Design the fixed collar that closes a humanoid's torso around its moving neck.

- Datum: the torso deck's top, on the neck's vertical axis; x sideways, y backward, heights up; mm.
- Deck: M3 threads at (±46, 4) and (0, 42).
- Neck drive: 42 in diameter, standing on the deck to height 45.
- Torso shells: their opening is 130 × 134 at height 10 and 137 × 137 at height 42. Its centre lies 10 forward of the axis.
- Frame plates: from x = ±58.15 outward, up to height 26. Shoulder feet behind them reach height 28.5 within y = ±38.5.
- Chin: nods about a sideways axis at height 90. In front it needs a radius of 105 within x = ±18, 98 at ±36 and 84 at ±46; its tip reaches 104, which leaves 1 of room.
- Back of the head: turns within a radius of 48.5 at height 50, growing to 57 at height 67.
- Turning: the controller allows the head 25° each way when level, and 60° only with the chin raised by 25°.
- It carries only itself. 100 a year.

The moving head and the fixed torso decide nearly all of this shape. I start from a ring that fills the shells' opening with 0.6 to about 1 mm of room, and cut the chin's and the nape's sweeps out of it. The rim is low in front, just above the floor, and rises to 62 to 65 mm behind the neck. Its sides clear the jaw only within the controller's limits: level and turned by 60°, the jaw would run over 10 mm into the rim.

A 2.5 mm floor lies 10 mm above the deck; in front, the chin's sweep cuts through it. Its throat has a 65 mm bore, so the 42 mm drive stands clear. Three posts, 10.5 mm across, reach down to the deck's threads. Their screw heads seat 4 mm above it and are reached from above.

Side notches start at x = ±57.65 and go up to height 29.5. They clear the frame plates by 0.5 mm and the shoulder feet by 1 mm.

The outer wall is 9 mm thick before the sweeps thin it. Powder-printed PA12 allows these crossing cuts without tooling, and the piece is painted.

The model, in build123d:

```python
"""Collar. The deck's top is at z = 378, so heights here are 378 more than in the brief."""

import math
from bisect import bisect
from collections import namedtuple
from itertools import accumulate
from build123d import *

SHOULDER_Z = 368
NECK_Z = 468
GAP = 0.5
WALL = 2.5
CLEARANCE = {2.5: 2.9, 3: 3.4, 4: 4.5, 5: 5.5, 6: 6.6}
PILLAR = 9.5
PLATE_T = 6.35
SIDE_X = 64.5
DECK_Z = 378
CUP_FOOT = 77
COLLAR = [(388, -64, 64, -76, 56, 2.4, -8), (420, -68, 68, -78, 58, 2.4, -8), (462, -66, 66, -76, 60, 2.4, -8)]
COLLAR_RIM, COLLAR_WALL, THROAT_D, THROAT_TOP = [(-90, 384), (17, 440, 30), (70, 443)], 9, 70, 416
NAPE_SWEEP = [(0, 428), (48.5, 428), (57, 445), (0, 445)]
COLLAR_POSTS, CHIN_SWEEP = [(46, 4), (-46, 4), (0, 42)], [(105, 18), (98, 36), (84, 46), (0, 46)]
DOME_POWER = 2.3
ALONG_X = Plane.YZ
UPRIGHT = Plane((0, 0, 0), (0, 0, 1), (0, 1, 0))
X, Y, Z = Vector(1, 0, 0), Vector(0, 1, 0), Vector(0, 0, 1)
CUT = Mode.SUBTRACT
INSIDE_X = SIDE_X - PLATE_T
Arc = namedtuple("Arc", "u v radius")  # reaches u, v on an arc, which turns left if its radius is positive


def outline(corners):
    """A face through corners (u, v). A third number rounds the corner, or chamfers it if negative."""
    spots, stops = [Vector(c[0], c[1]) for c in corners], []
    for k, corner in enumerate(corners):
        here = spots[k]
        if isinstance(corner, Arc) or len(corner) == 2:
            stops.append((here, corner.radius if isinstance(corner, Arc) else 0))
            continue
        back, on = (spots[k - 1] - here).normalized(), (spots[(k + 1) % len(spots)] - here).normalized()
        size = corner[2]
        run = -size if size < 0 else size / math.tan(math.radians(back.get_angle(on)) / 2)
        stops += [(here + back * run, 0), (here + on * run, math.copysign(size, on.cross(back).Z) if size > 0 else 0)]
    with BuildSketch() as sketch:
        with BuildLine():
            for (start, _), (end, radius) in zip(stops[-1:] + stops, stops):
                if (end - start).length > 1e-6:
                    RadiusArc(start, end, -radius) if radius else Line(start, end)
        make_face()
    face = sketch.sketch.face()
    return face if face.normal_at().Z > 0 else -face


def box(u0, u1, v0, v1, radius=0):
    return outline([(u, v, radius) if radius else (u, v) for u, v in ((u0, v0), (u1, v0), (u1, v1), (u0, v1))])


def disc(diameter, u=0, v=0):
    return Face(Wire.make_circle(diameter / 2, Plane((u, v, 0))))


def prism(face, start, end, plane=Plane.XY, mode=Mode.ADD):
    return extrude(plane.offset(start) * face, end - start, dir=plane.z_dir, mode=mode)


def rod(diameter, start, end, plane=Plane.XY, mode=Mode.ADD):
    return prism(disc(diameter), start, end, plane, mode)


def turned(corners, plane=Plane.XY, mode=Mode.ADD):
    """Revolves corners (radius, height) about the plane's z axis."""
    section = outline(corners)
    revolve(plane * (Plane.XZ * section), Axis(plane.origin, plane.z_dir), mode=mode)
    return section, plane


def section(x, y0, y1, z0, z1, n, mid, side):
    """The outline across X at x: y0 to y1 wide at height mid, z0 to z1 high. n: 2 an ellipse, 3 full, 6 nearly square."""
    y, half, edges = (y0 + y1) / 2, (y1 - y0) / 2, []
    for high, power in zip((z1 - mid, z0 - mid), n):
        turns = [k * math.pi / 200 for k in range(201)]
        rise = [abs(math.sin(t)) ** (2 / power) if 0 < k < 200 else 0 for k, t in enumerate(turns)]
        fine = [(y + half * math.copysign(abs(math.cos(t)) ** (2 / power), math.cos(t)), mid + high * r) for t, r in zip(turns, rise)]
        run = [0, *accumulate(map(math.dist, fine, fine[1:]))]
        spots = [(bisect(run, s := run[-1] * k / 12) - 1, s) for k in range(1, 12)]
        points = [fine[0], *([p + (q - p) * (s - run[i]) / (run[i + 1] - run[i]) for p, q in zip(fine[i], fine[i + 1])] for i, s in spots), fine[-1]]
        ways = [Vector(0, 0, way * high).normalized() * (run[-1] / 12) for way in (1, -1)]
        edges.append(Edge.make_spline([Vector(x, *p) for p in points], ways, parameters=list(range(13)), scale=False))
    return Wire([edges[side < 0], Edge.make_line((x, y0, mid), (x, y1, mid))] if side else edges)


def domed(row, depth):
    """Rows that close an end over depth."""
    x, y0, y1, z0, z1, n, mid = row
    y = (y0 + y1) / 2
    return [(x + depth * (1 - (1 - f ** DOME_POWER) ** (1 / DOME_POWER)), y + (y0 - y) * f, y + (y1 - y) * f, mid + (z0 - mid) * f, mid + (z1 - mid) * f, n, mid) for f in (0.08, 0.2, 0.3, 0.4, 0.5, 0.6, 0.7, 0.8, 0.87, 0.93, 0.97, 0.99, 1)]


def even(rows):
    """Rows at even steps, on curves that pass through the given ones and never overshoot them."""
    flat = [(*r[:5], *(r[5] if isinstance(r[5], tuple) else (r[5], r[5])), r[6]) for r in rows]
    steps = [math.hypot(b[0] - a[0], max(abs(v - u) for u, v in zip(a[1:5], b[1:5]))) for a, b in zip(flat, flat[1:])]
    rates = [[(v - u) / h for u, v in zip(a, b)] for a, b, h in zip(flat, flat[1:], steps)]
    slopes = [rates[0], *([2 * p * q / (p + q) if p * q > 0 else 0 for p, q in zip(a, b)] for a, b in zip(rates, rates[1:])), rates[-1]]
    out, count = [], min(max(round(sum(steps) / 15), 8), 24)
    for i in range(count):
        s, k = i * sum(steps) / (count - 1), 0
        while k < len(steps) - 1 and s > steps[k]:
            s, k = s - steps[k], k + 1
        t, h = s / steps[k], steps[k]
        r = [(1 + 2 * t) * (1 - t) ** 2 * a + t * (1 - t) ** 2 * h * p + t * t * (3 - 2 * t) * b + t * t * (t - 1) * h * q for a, b, p, q in zip(flat[k], flat[k + 1], slopes[k], slopes[k + 1])]
        out.append((*r[:5], (r[5], r[6]), r[7]))
    return out


def body(rows, at, wall=0.0, side=0, dome=0):
    """A smooth solid through rows. With wall: the room inside it, which runs past open ends. side: only the half above or below the widest line."""
    if wall:
        near = [(rows[max(k - 1, 0)], rows[min(k + 1, len(rows) - 1)]) for k in range(len(rows))]
        rows = [(r[0], *(r[i] + wall * math.hypot(1, (b[i] - a[i]) / (b[0] - a[0])) * (1 if i % 2 else -1) for i in range(1, 5)), *r[5:]) for r, (a, b) in zip(rows, near)]
    past = math.copysign(1, wall) * bool(wall)
    first, last = (rows[0][0] - past, *rows[0][1:]), (rows[-1][0] + (-wall if dome else past), *rows[-1][1:])
    rows = even([first, *rows[1:-1], *(domed(last, wall - dome)[::-1] if dome else [last])])
    return Solid.make_loft([at * section(*r[:6], r[6] - side * past, side) for r in rows])


def pillars(places, start, end, diameter=PILLAR, mode=CUT):
    add([Solid.make_cylinder(diameter / 2, abs(end - start), Plane(Vector(at) + along * min(start, end), z_dir=along)) for at, along in places], mode=mode)


def screw_tubes(places, grip, head=7):
    """Holes for screws whose heads lie grip short of the places and whose points go on along them."""
    pillars(places, -grip - 1, 1, CLEARANCE[3])
    pillars(places, -grip - 150, -grip, head)


def collar_posts():
    return [(Vector(x, y, DECK_Z), -Z) for x, y in COLLAR_POSTS]


floor, notch = COLLAR[0][0], SHOULDER_Z + CUP_FOOT / 2 + 1
with BuildPart() as chin:
    turned(CHIN_SWEEP + [(r, -x) for r, x in reversed(CHIN_SWEEP)], Plane((0, 0, NECK_Z), Y, X))
    prism(box(-12, 200, 0, 600), -60, 60, ALONG_X, CUT)
with BuildPart() as room:
    add(body(COLLAR, UPRIGHT, COLLAR_WALL))
    prism(box(-100, 100, -100, 100), floor - 5, floor + WALL, mode=CUT)
    rod(THROAT_D, floor, THROAT_TOP, mode=CUT)
    for way in (1, -1):
        prism(box(-52, 52, floor - 1, notch + WALL), way * (INSIDE_X - GAP - WALL), way * 100, ALONG_X, CUT)
with BuildPart() as part:
    add(body(COLLAR, UPRIGHT))
    add(room.part, mode=CUT)
    rod(THROAT_D - 2 * WALL, floor - 1, THROAT_TOP + 1, mode=CUT)
    prism(outline([*COLLAR_RIM, (COLLAR_RIM[-1][0], 500), (COLLAR_RIM[0][0], 500)]), -100, 100, ALONG_X, CUT)
    for way in (1, -1):
        prism(box(-52, 52, floor - 1, notch), way * (INSIDE_X - GAP), way * 100, ALONG_X, CUT)
    add(chin.part, mode=CUT)
    turned(NAPE_SWEEP, mode=CUT)
    pillars(collar_posts(), DECK_Z - floor - 1, 0, PILLAR + 1, Mode.ADD)
    screw_tubes(collar_posts(), 4, 6.4)

result = part.part
```
